A thin brass sleeve at earth potential surrounds a live rod inside cast resin. Its two cut ends are sharp, and at 24 kV a sharp edge overstresses the resin. Please design the piece that sits in each end, hides the edge from the field and keeps the sleeve round while it is handled.

The sleeve has a 39.2 mm bore and a 0.4 mm wall, with a 2.3 mm plain band at each end for the joint. The rod on the same axis is 15 mm in diameter, and at least 10 mm of resin must remain between it and any earthed metal. The joint must conduct and must survive the hot casting mould. With one piece in each end, that makes 40,000 a year.

A round wire has no edge, so a hoop of it makes a good end for the sleeve. I bend one full turn of C260 brass wire, which solders to the brass sleeve; the solder also closes the butt. It is tin-silver, which melts at about 221 °C, well above the usual 130 to 160 °C of an epoxy mould.

The wire is 2 mm thick on a mean diameter of 37.28 mm. Its outside, 39.28 mm, beds against the sleeve's bore. Inside, the gap to the rod is 37.28/2 − 1 − 7.5 = 10.1 mm, just over the limit. A 3 mm wire against the same bore would leave 9.1 mm and fail. The 2 mm wire is five times as thick as the sleeve's wall, so it presents a far gentler curve than the cut edge and stiffens the thin end. It is soldered in standing 0.7 mm out of the sleeve; set flush, it would leave the cut edge level with its crown and open to the field. The other 1.3 mm lies within the plain band.

The model, in build123d:

```python
"""Edge ring. Soldered into an end of the screen, it keeps this round and hides the cut edge from the field."""

from build123d import *

SCREEN_D = 40
SCREEN_T = 0.4
WIRE_D = 2
BEDDED = 0.04
EDGE_RING_D = SCREEN_D - 2 * (SCREEN_T - BEDDED) - WIRE_D

with BuildPart() as ring:
    Torus(EDGE_RING_D / 2, WIRE_D / 2)

result = ring.part
```
